A user sets a machine's speed with a small screwdriver, in ten steps, by turning a rotary switch buried behind a wall. Please design the piece between screwdriver and switch.

Distances run inward from the back of the front panel. The panel is 0.8 mm thick with a 4.8 mm hole. Behind it the wall has a seat 6.5 mm across and 3.2 mm deep, then a 4 mm hole. The switch's rotor starts at 14.5 mm; its socket is 2.8 mm across and 2.3 mm deep, with a flat 0.75 mm from the axis. Seen from the front, at the slowest step this flat is at the top and the step's mark is at the left.

The part drops in before the panel is glued on, and must then stay in without fasteners. The set step has to be readable against marks around the hole. The switch supplies the detents, so the torque is only a finger's. Between 5 and 55 °C; 800 a year.

A stepped pin does the whole job, so it is turned from acetal rod, which slides easily in aluminium. At 800 a year a mould isn't needed.

A collar 6 mm across can't pass the panel's 4.8 mm hole or the wall's 4 mm one. It is 3 mm thick in a 3.2 mm seat, which keeps the dial captive with 0.1 mm free at each side.

The shank is 3.2 mm in diameter and stops at 14 mm, half a millimetre short of the rotor, so it never presses on the switch. A 2.6 mm tongue continues for 2.3 mm and enters the socket by 1.8 mm. A flat 0.7 mm from its axis turns the rotor.

The visible end is 4.4 mm across and stands 0.2 mm proud of the panel. Its screwdriver slot is 1 mm wide and 0.6 mm deep, and one more groove runs from the slot to the rim as a pointer. Seen from the front, it lies a quarter turn anticlockwise from the tongue's flat, so it points left to the slowest step's mark when the flat is at the top.

The model, in CadQuery:

```python
"""Speed dial. z = 0 is the panel's back. The collar keeps it behind the panel, and the flat on its tongue turns the switch.

A groove from the screwdriver slot to the rim points at the step that is set."""

import cadquery as cq

PANEL_T = 0.8
DIAL_D, DIAL_COLLAR_D, DIAL_COLLAR_T, DIAL_SHANK_D, DIAL_SHANK_L = 4.4, 6, 3, 3.2, 14
DIAL_TONGUE_D, DIAL_TONGUE_L, DIAL_FLAT, DIAL_SLOT_W, DIAL_SLOT_DEPTH = 2.6, 2.3, 0.7, 1, 0.6
DIAL_PROUD, DIAL_FLOAT = 0.2, 0.1

dial = (
    cq.Workplane("XY", origin=(0, 0, -DIAL_FLOAT))
    .circle(DIAL_D / 2).extrude(DIAL_FLOAT + PANEL_T + DIAL_PROUD)
    .faces("<Z").workplane().circle(DIAL_COLLAR_D / 2).extrude(DIAL_COLLAR_T)
    .faces("<Z").workplane().circle(DIAL_SHANK_D / 2).extrude(DIAL_SHANK_L - DIAL_COLLAR_T - DIAL_FLOAT)
    .faces("<Z").workplane().circle(DIAL_TONGUE_D / 2).extrude(DIAL_TONGUE_L)
)

flat = cq.Workplane("XY", origin=(0, DIAL_FLAT, -DIAL_SHANK_L - DIAL_TONGUE_L)).box(
    DIAL_D, DIAL_D, DIAL_TONGUE_L, centered=(True, False, False)
)

slot_floor = PANEL_T + DIAL_PROUD - DIAL_SLOT_DEPTH
slot = cq.Workplane("XY", origin=(0, 0, slot_floor)).box(
    DIAL_SLOT_W, DIAL_COLLAR_D, DIAL_SLOT_DEPTH, centered=(True, True, False)
)
groove = cq.Workplane("XY", origin=(-DIAL_D / 2, 0, slot_floor)).box(
    DIAL_D, DIAL_SLOT_W, DIAL_SLOT_DEPTH, centered=(True, True, False)
)

result = dial.cut(flat).cut(slot).cut(groove)
```
